- Horizontal member of a welded machine cabinet. Two join the corner posts at the front and two at the rear, low and high.
- The posts are 60 mm square steel tubes with 780 mm between their faces. The rail is welded to both, and panels lie flat across posts and rails.
- Each lower rail also takes two welded plates with castors, 105 mm from the post's face. The plates lie against the rail's underside and cover it for 135 mm from the post. The machine weighs 480 kg; on an uneven floor two castors may carry it all, 2,350 N each.
- The machine's deck overhangs the cabinet at the front, so it tends to tip when rolled. Mass in the cabinet's frame is welcome.
- The frame is powder-coated and cured in an oven.
- 120 a year.

I saw the rail square from 60 x 60 x 6 mm tube in S235, 780 mm long. The same outside size as the posts gives flush faces for the panels and plain butt welds, with no notching.

Take the castor's load as if the post alone held the rail: 2,350 x 105 = 247,000 N mm. The tube's section modulus is about 20,000 mm³, so the stress is some 12 MPa. A 3 mm wall would also be strong enough, at about 22 MPa. I choose 6 mm for weight: the rail comes to about 7.6 kg instead of 4. At the rear that helps against tipping; the front pair stand almost over the tipping line, and use the same tube to keep one piece.

Welding closes both ends. A 4.5 mm vent through the underside, 200 mm from the end, lets hot air out during welding and in the oven. At 60 mm it would do so in the upper rails only: in the two lower ones it would lie 75 mm inside the edge of the castor's plate, which would shut it once welded on. At 200 mm it is 65 mm past that edge; all four rails have it there and stay one piece.

The model, in CadQuery:

```python
"""Long frame rail."""

import cadquery as cq

BACK = (0, 1, 0)
CABINET_X = (2505, 3405)
TUBE = 60
TUBE_WALL = 6
TUBE_CORNER = 8
OPEN_X = (CABINET_X[0] + TUBE, CABINET_X[1] - TUBE)


def drill(body, d, points, way, depth):
    """Holes; one of a thread's nominal size is tapped."""
    for p in points:
        body = body.cut(cq.Workplane(cq.Plane(origin=p, normal=way)).circle(d / 2).extrude(depth))
    return body


def frame_tube(length):
    bore = TUBE - 2 * TUBE_WALL
    inside = cq.Workplane("XY").rect(bore, bore).extrude(length).edges("|Z").fillet(TUBE_CORNER - TUBE_WALL)
    return cq.Workplane("XY").rect(TUBE, TUBE).extrude(length).edges("|Z").fillet(TUBE_CORNER).cut(inside)


part = frame_tube(OPEN_X[1] - OPEN_X[0])
part = drill(part, 4.5, [(0, 0, 200)], BACK, TUBE)  # vent, clear of the castor's plate

result = part
```
